Please design a rocking shaft for a lift linkage. It swings 52 degrees and carries levers 19 mm thick. Measured from its middle, two levers lie at 176 to 195 mm, one towards each end. On one of the two shafts a third lies at 92 to 111 on one side. The levers must not slip round the shaft, and they go on from the ends. A rod pushes the third lever with 6.6 kN across the shaft, and up to 400 N m passes from it to one end lever. The shaft runs in spherical bearings with a 20 mm bore and inner rings 16 wide, centred at ±208. They also locate it endways. Nothing may stand out beyond ±219. It works dry, indoors. Both shafts in a robot are to be the same part, 400 a year.

Keys or splines for three levers would need cutting in line along the shaft. Drawn hexagon bar drives them all as bought, so only the ends are turned. I take 28.575 mm across flats in 42CrMo4, heat-treated as sold.

Bending governs. The rod's 6.6 kN acts 106.5 mm from one bearing and 309.5 from the other, which makes 523 N m. On a section modulus of 2,430 mm³ that is 215 MPa. The 400 N m of twist add about 90 MPa of shear, still well inside this steel's strength.

Each end has a seat of 20.02 mm diameter, a light press fit in the bearing's ring. It starts at a 24 mm shoulder, 200 mm from the middle, so the two shoulders locate the shaft between its bearings. From there a 45 degree cone rises to the hexagon's corners and leads the levers on. It ends at 195.4, so the end levers sit on full hexagon. The shaft is 438 mm long.

CAD program (CadQuery, mm):

```python
"""Cross shaft."""

import math
import cadquery as cq

SLIP = 0.1
LEAD = 0.5
BLOCK_Y = 197
HEX_AF = 28.575
JOURNAL_D = 20
BEARING_W = 12
BALL_W = 16
BALL_FACE_D = 24
BEARING_FIT = 0.02  # m6 on the shaft, N7 in the block; the two bearings of a shaft locate it between their shoulders
SHAFT_SEAT_D = JOURNAL_D + BEARING_FIT
BLOCK_W = 22
BLOCK_SEAT = 17


def turned(profile):
    """A solid of revolution about z from (radius, z) points."""
    return cq.Workplane("XZ").polyline(profile).close().revolve(360, (0, 0, 0), (0, 1, 0))


BEARING_Y = BLOCK_Y + BLOCK_SEAT - BEARING_W / 2
HEX_HALF, SHAFT_HALF, HEX_R = BEARING_Y - BALL_W / 2, BLOCK_Y + BLOCK_W, HEX_AF / 2 / math.cos(math.radians(30))
SHAFT_END = [(SHAFT_SEAT_D / 2 - 2 * LEAD, SHAFT_HALF), (SHAFT_SEAT_D / 2, SHAFT_HALF - 2 * LEAD), (SHAFT_SEAT_D / 2, HEX_HALF), (BALL_FACE_D / 2, HEX_HALF),
             (HEX_R + SLIP, HEX_HALF - HEX_R - SLIP + BALL_FACE_D / 2)]  # the cone leads the levers onto the hexagon

result = (
    cq.Workplane("XY")
    .polygon(6, 2 * HEX_R)
    .extrude(SHAFT_HALF, both=True)
    .intersect(turned([(0, SHAFT_HALF), *SHAFT_END, *((r, -z) for r, z in reversed(SHAFT_END)), (0, -SHAFT_HALF)]))
)
```
